Insulator for a 208 V plug's five terminals; self-extinguishing; 100,000 a year. Millimetres; depths from the plug's face, radii from its axis.

It meets the front disc at 7.5 and seats at 24.2 in a bore of radius 24.1; a 2.6 key at 253° starts at radius 22.4. Tails, 4.6x1.78, end at 23. Their outer faces lie 13.2 out at −2°, 93°, 178° and 276°, shifted sideways +1.4, −1.2, −2.7 and +2.0, and 15.2 out at 224°.

Round each tail, centred at 16, a cage 8 wide and 10 long reaches 8.2 inward and slides 4.4 outward. A radial screw drives it at 2 N m and must stay in (head 7.9; at 224° headless, 4.8).

Conductors to 4.2 enter from behind, inside the tails. Posts of 5.8 for 2.9 screws reach 14 at radius 19, 30° and 197°. Screws of 3.5 pass at radius 20.5, −38° and 142°. On the axis a rivet's head, 4.5 across, reaches 8.7.

This is a deep cup in PA6 V0. The pockets and their side windows run out to the front face, while the wire funnels and screw wells open to the rear, so the mould needs no slides.

Each pocket is 0.15 mm clear of its cage on either side. Its walls stop the cage from turning and take the driver's torque, about 2 N m / 10 mm = 200 N. The windows are 7.2 mm wide for the 7.9 mm heads and 4.2 mm for the headless screw, so a driver gets in but no screw gets out.

The floor is 3 mm thick. In it each tail's end sits in a seat tapered at 6° a side, which wedges it as the cover is screwed up. Sleeves 4 mm long behind the floor guide the strands from a 7.4 mm mouth to a 4.4 mm hole.

A keyway with 0.2 mm of play takes the hand's twist from the housing. Hollows between the pockets avoid thick nylon.

The part in CadQuery (millimetres):

```python
"""Terminal cover."""

from math import cos, radians, sin, tan
import cadquery as cq

DRAFT, PLAY, FIT = 0.6, 0.2, 0.05
SLOPE = tan(radians(DRAFT))
BLADE_T, BLADE_R, BLADE_L, NEUTRAL_L = 1.78, 13.2, 19.5, 24.5
DETENT_Z = 15.2
POLES = (-2, 93, 178, 276)  # X, Y, Z, W: uneven, so that the plug enters one way only
WIDE = dict(root=5.2, neck=(-3.8, 2.2), head=(-3.8, 4.8), tip=BLADE_L, detent=(-0.5, DETENT_Z), aside=1.4)
NARROW = dict(root=3.9, neck=(-3.9, 1.5), head=(-3.9, 3.9), tip=BLADE_L, detent=(-0.8, DETENT_Z), aside=-1.2)
OFFSET = WIDE | dict(aside=-2.7)
NEUTRAL = dict(root=5.7, neck=(-2.5, 3.2), head=(-2.5, 5.7), tip=NEUTRAL_L, detent=(0.3, 17), aside=2, key=(10.2, 21.2))
BLADES = (WIDE, NARROW, OFFSET, NEUTRAL)
BODY_R = 24
SCREW_AT = -38
SCREW_R = 20.5
JOINT_Z = -7.5
BODY_WALL = 2
RIB_T = 1.6
POCKET_Z = -21.2
COVER_T = 3
CAGE_PLAY = 0.15
FUNNEL_R, FUNNEL_H, WIRE_D = 3.6, 4, 4.4
COVER_SCREWS, POST_R, POST_D, POST_Z = (30, 197), 19, 5.8, -14
KEY_AT, KEY_R, KEY_W = 253, 22.4, 2.6
SEAT_Z, WELL_Z = POCKET_Z - COVER_T, POST_Z - COVER_T
TAIL_W = 4.6
TAIL_END = -23
WIRE_GAP = 4.4
CAGE_SIDE = 1.5
CAGE_FLOOR = 2
CAGE_R = 2.2
TERMINAL_L = 7.94
GROUND_L = 7.14
BEAD_L = 0.7
WINDOW_W, GROUND_WINDOW = 7.2, 4.2  # a little narrower than the screws, to keep them in
GROUND_AT = 224
STRAP_R = 15.2
RIVET_HEAD = 4.5
CAGE_W = TAIL_W + 2 * (PLAY + CAGE_SIDE)
CAGE_IN = -BLADE_T - WIRE_GAP - CAGE_FLOOR


def turned(angle, x, y=0):
    """Location at x, y in a frame turned about Z."""
    return cq.Location((0, 0, 0), (0, 0, 1), angle) * cq.Location((x, y, 0))


TAILS = [*[turned(a, BLADE_R, sizes["aside"]) for a, sizes in zip(POLES, BLADES)], turned(GROUND_AT, STRAP_R)]
SCREW_HOLE = 3.8


def polar(r, angle):
    return r * cos(radians(angle)), r * sin(radians(angle))


def revolved(*wall):
    """Solid of revolution about Z, from the (r, z) points of its wall."""
    return cq.Workplane("XZ").polyline([(0, wall[0][1]), *wall, (0, wall[-1][1])]).close().revolve()


def copies(tool, places):
    return cq.Workplane().pushPoints(places).eachpoint(lambda place: tool.val().moved(place))


def key_section(grow=0):
    """Place, length and width of the key's section."""
    length = 2.4 + grow
    return turned(KEY_AT, KEY_R - grow + length / 2), length, KEY_W + 2 * grow


def pocket(shoulder, lip, window):
    """Room for a cage and its screw, which narrows to a window for the driver."""
    side = CAGE_W / 2 + CAGE_PLAY
    half = [(CAGE_IN - CAGE_PLAY, side), (shoulder, side), (lip, WINDOW_W / 2), (BODY_R / 2, WINDOW_W / 2)]
    if window < WINDOW_W:
        half[3:] = [(lip, window / 2), (BODY_R / 2, window / 2)]
    outline = cq.Wire.makePolygon([cq.Vector(x, y) for x, y in [*[(x, -y) for x, y in half], *half[::-1]]], close=True)
    floor = outline.fillet2D(CAGE_R + CAGE_PLAY, [v for v in outline.Vertices() if v.X < CAGE_IN])
    mouth = floor.offset2D(depth * SLOPE, "intersection")[0].moved(cq.Location((0, 0, depth)))
    return cq.Workplane(obj=cq.Solid.makeLoft([floor, mouth])).translate((0, 0, POCKET_Z))


depth = JOINT_Z - POCKET_Z
wires = [tail * cq.Location((-BLADE_T - WIRE_GAP / 2, 0, 0)) for tail in TAILS]
posts = [polar(POST_R, a) for a in COVER_SCREWS]
screws = [turned(a, SCREW_R) for a in (SCREW_AT, SCREW_AT + 180)]

# hollows between the pockets, and under the rivet's head
rib_at, rib_l, rib_w = key_section(RIB_T + PLAY)
between = (
    cq.Sketch()
    .circle(BODY_R - BODY_WALL)
    .push([rib_at])
    .rect(rib_l, rib_w, mode="s")
    .push(TAILS)
    .rect(2 * BLADE_R, CAGE_W + 2 * (CAGE_PLAY + RIB_T), mode="s")
    .push([turned(a, SCREW_R + 3) for a in (SCREW_AT, SCREW_AT + 180)])
    .slot(6, SCREW_HOLE + 2 * BODY_WALL, mode="s")
    .push(posts)
    .circle(POST_D / 2 + RIB_T, mode="s")
    .push([(0, 0)])
    .circle(RIVET_HEAD / 2 + 2 * PLAY)
    .clean()
)
hollows = (
    cq.Workplane()
    .newObject([face for face in between if face.Area() > 12])
    .extrude(depth, taper=DRAFT)
    .mirror("XY")
    .translate((0, 0, JOINT_Z))
)

# tapered seats, in which the cover's screws wedge the tails' ends
seat_h = POCKET_Z - TAIL_END + PLAY
seat_grow = 2 * seat_h * tan(radians(6))
seat = (
    cq.Workplane(origin=(0, 0, TAIL_END - PLAY))
    .rect(BLADE_T - FIT, TAIL_W - FIT)
    .workplane(offset=seat_h)
    .rect(BLADE_T - FIT + seat_grow, TAIL_W - FIT + seat_grow)
    .loft()
)

# five wire funnels
funnel = revolved((FUNNEL_R + 1.2, SEAT_Z - FUNNEL_H), (FUNNEL_R + 1.3, SEAT_Z))
bore = revolved(
    (FUNNEL_R + 0.1, SEAT_Z - FUNNEL_H),
    (FUNNEL_R, SEAT_Z - FUNNEL_R + WIRE_D / 2),
    (WIRE_D / 2, SEAT_Z),
    (WIRE_D / 2, SEAT_Z + COVER_T),
)
slot = (
    cq.Workplane()
    .box(2, TAIL_W - 1.6, COVER_T, centered=(True, True, False))
    .translate((WIRE_GAP / 2, 0, TAIL_END - PLAY))
)

# keyway, and the holes of the assembly screws and of its own
key_at, key_l, key_w = key_section(PLAY)
key_grow = 2 * (JOINT_Z - SEAT_Z) * SLOPE
keyway = (
    cq.Workplane(origin=(0, 0, SEAT_Z))
    .rect(key_l + key_grow, key_w + key_grow)
    .workplane(offset=JOINT_Z - SEAT_Z)
    .rect(key_l, key_w)
    .loft()
)
screw_hole = revolved((SCREW_HOLE / 2, SEAT_Z), (SCREW_HOLE / 2 + PLAY, JOINT_Z))
post_hole = revolved(
    (POST_D / 2 + PLAY, SEAT_Z),
    (POST_D / 2, WELL_Z),
    (3.3 / 2, WELL_Z),
    (3.3 / 2, POST_Z),
    (POST_D / 2, POST_Z),
    (POST_D / 2 + PLAY, JOINT_Z),
)

cover = (
    revolved((BODY_R + SEAT_Z * SLOPE, SEAT_Z), (BODY_R + JOINT_Z * SLOPE, JOINT_Z))
    .cut(copies(pocket(TERMINAL_L + BEAD_L, TERMINAL_L + 2 * BEAD_L, WINDOW_W), TAILS[:4]))
    .cut(copies(pocket(GROUND_L - 0.6, GROUND_L + 2 * FIT, GROUND_WINDOW), TAILS[4:]))
    .cut(hollows)
    .cut(copies(seat, [tail * cq.Location((-BLADE_T / 2, 0, 0)) for tail in TAILS]))
    .union(copies(funnel, wires))
    .cut(copies(bore, wires))
    .cut(copies(slot, wires))
    .cut(copies(keyway, [key_at]))
    .cut(copies(screw_hole, screws))
    .cut(copies(post_hole, posts))
)

result = cover
```
